At the front of a battery pack two columns of 21700 cells are joined through a pair of fuses. One of these parts sits on each column's end cell and leads the current to the fuses. Measure from the midline between the columns: the cell's axis is 10.9 mm away. The fuses are blocks 10 mm long and 3.2 mm square, centred across the midline, side by side at 3.8 mm pitch, and soldered at both ends. Up to 60 A flows, shared by both fuses. A thin balance lead must be soldered on as well, away from the fuses. The case's end face leaves 0.6 mm over the cell's end for this part. One of the two end cells has its plus pole here, and the rim of its can, which is minus, runs under this part: a fibre ring 0.25 mm thick covers that rim, and must be on before the tab is welded, or the cell is shorted. The cells are bedded, so there is no pull on the joint. 300 a year.

A flat strip is all that fits under 0.6 mm, so the tab is laser-cut from 0.3 mm copper and needs no bend. It is 7 mm wide, which is exactly what the two fuses cover at their pitch. It starts 2.5 mm from the midline. Each fuse then lies on 2.5 mm of copper at either end, and 5 mm stays open between the two tabs, so that all the current must pass the fuses.

At the other end it runs 3 mm past the cell's axis, to leave room for the welds. Between cell and fuse there are about 7 mm of strip, which lose 0.2 W at 60 A. An ear rises 5 mm beyond the strip's edge and takes the balance lead clear of the fuses' solder. The corners are rounded to 0.8 mm.

CAD program (CadQuery, mm):

```python
"""Bridge tab."""

import cadquery as cq

CELL_X = 10.9
TAB_T = 0.3
TAB_W = 7
TAB_PAST = 3
FUSE_GAP = 5
BRIDGE_EAR = (3, 7.5)

# Two of them and the fuses between join the columns of cells at the front; the ear takes a balance lead
x, y = BRIDGE_EAR
result = (
    cq.Workplane("XY")
    .polyline([
        (FUSE_GAP / 2, -TAB_W / 2),
        (CELL_X + TAB_PAST, -TAB_W / 2),
        (CELL_X + TAB_PAST, TAB_W / 2),
        (x + 3.5, TAB_W / 2),
        (x + 2, y + 1),
        (FUSE_GAP / 2, y + 1),
    ])
    .close()
    .extrude(TAB_T)
    .edges("|Z")
    .fillet(0.8)
)
```
